The movable rear edge of a drone's right wing rolls and pitches the aircraft by turning 20° up and down. It hinges on a straight wing edge 6.5 mm thick and 411 mm long, measured from the wing root to a fin at the tip. The fin runs aft and inboard, 31.5° off square to the hinge, and the movable edge must not touch it. A control horn is clamped through it by two M2 screws 14 mm apart along the hinge, their middle 52 mm from the wing root and 18 mm aft of the wing's edge; the drive can put 0.9 N m into it, and rain and sun reach it. The yearly need is 200.

A long, thin flap must not twist between its horn near the root and its free outer end. I rout it from cedar board, which is light and stiff along the grain, and paint it against rain. The grain runs along the hinge and keeps the flap from bending; against twist only its thickness and cedar's shear stiffness, about 0.7 GPa, count. At 40 m/s, the most that the propeller's pitch gives in level flight, and at full travel the air loads the hinge with about 0.3 x 980 Pa x 0.0125 m² x 0.031 m = 0.11 N m, spread along the flap. With a torsion constant of about 750 mm⁴ the outer end then lags the horn by about 2° of the 20°, which I accept. The drive's full 0.9 N m, spread alike, would twist it by some 16°, but only an obstacle calls for that. One that holds the outer end would let the full moment twist the flap by about 35° and load the cedar with about 7 MPa in shear, close to its strength, so after a jam the flap must be checked for splits.

- It is 6 mm thick at the hinge, close to the wing's edge, and flat on top so the hinge tape lies smooth. The underside tapers at 6.5°.
- It runs from 3 to 407 mm along the hinge, which leaves room at the root and at the tip fin. The chord grows outboard, with its rear edge 27 mm from the wing at the root and 39 mm near the tip.
- The outer end is cut back at a slant, away from the fin.
- Under the hinge the front edge is bevelled at 30°, more than the 20° of travel, so it does not jam when it goes down. A 0.8 mm land keeps the top edge whole.
- Two 2.2 mm holes take the horn's screws.

CAD program (CadQuery, mm):

```python
"""Right elevon, built as the left one and then mirrored.

x = 0 is the wing root, with outboard toward -x; y runs aft from the wing's edge; the flat top lies on z = 0.
"""

import math
import cadquery as cq


def tan(degrees):
    return math.tan(math.radians(degrees))


SIDES = (1, -1)
SPAN = 1000
EDGE_HALF = 3
ELEVON = [(3, 1), (407, 1), (372, 39), (3, 27)]  # along the hinge and aft of it
ELEVON_T, ELEVON_TAPER, BEVEL, BEVEL_LAND = 2 * EDGE_HALF, 6.5, 30, 0.8
HINGE_GAP = 1
HORN_AT = (52, 18)  # the middle between the horn's screws, along the hinge and aft of it
HORN_SCREW_PITCH = 14
HORN_HOLE_D = 2.2
HORN_HOLES = [(HORN_AT[0] + side * HORN_SCREW_PITCH / 2, HORN_AT[1]) for side in SIDES]


def flap_thickness(thickness, taper, aft):
    return thickness - (aft - HINGE_GAP) * tan(taper)


def flap(outline, thickness, taper, holes, hole_d):
    """A control surface under z = 0, hinged along x: flat on top, tapered below, bevelled under its hinge."""
    chord = max(y for _, y in outline)
    blank = (
        cq.Workplane("XY")
        .polyline(outline).close()
        .pushPoints(holes).circle(hole_d / 2)
        .extrude(-thickness)
    )
    below = (
        cq.Workplane("YZ")
        .polyline([
            (0, -flap_thickness(thickness, taper, 0)),
            (0, -2 * thickness),
            (chord + 1, -2 * thickness),
            (chord + 1, -flap_thickness(thickness, taper, chord + 1)),
        ]).close()
        .extrude(SPAN, both=True)
    )
    bevel = (
        cq.Workplane("YZ")
        .polyline([
            (HINGE_GAP, -BEVEL_LAND),
            (0, -BEVEL_LAND),
            (0, -BEVEL_LAND - thickness),
            (HINGE_GAP + thickness * tan(BEVEL), -BEVEL_LAND - thickness),
        ]).close()
        .extrude(SPAN, both=True)
    )
    return blank.cut(below).cut(bevel)


def make_left_elevon():
    return flap(ELEVON, ELEVON_T, ELEVON_TAPER, HORN_HOLES, HORN_HOLE_D)


result = make_left_elevon().mirror("YZ")
```
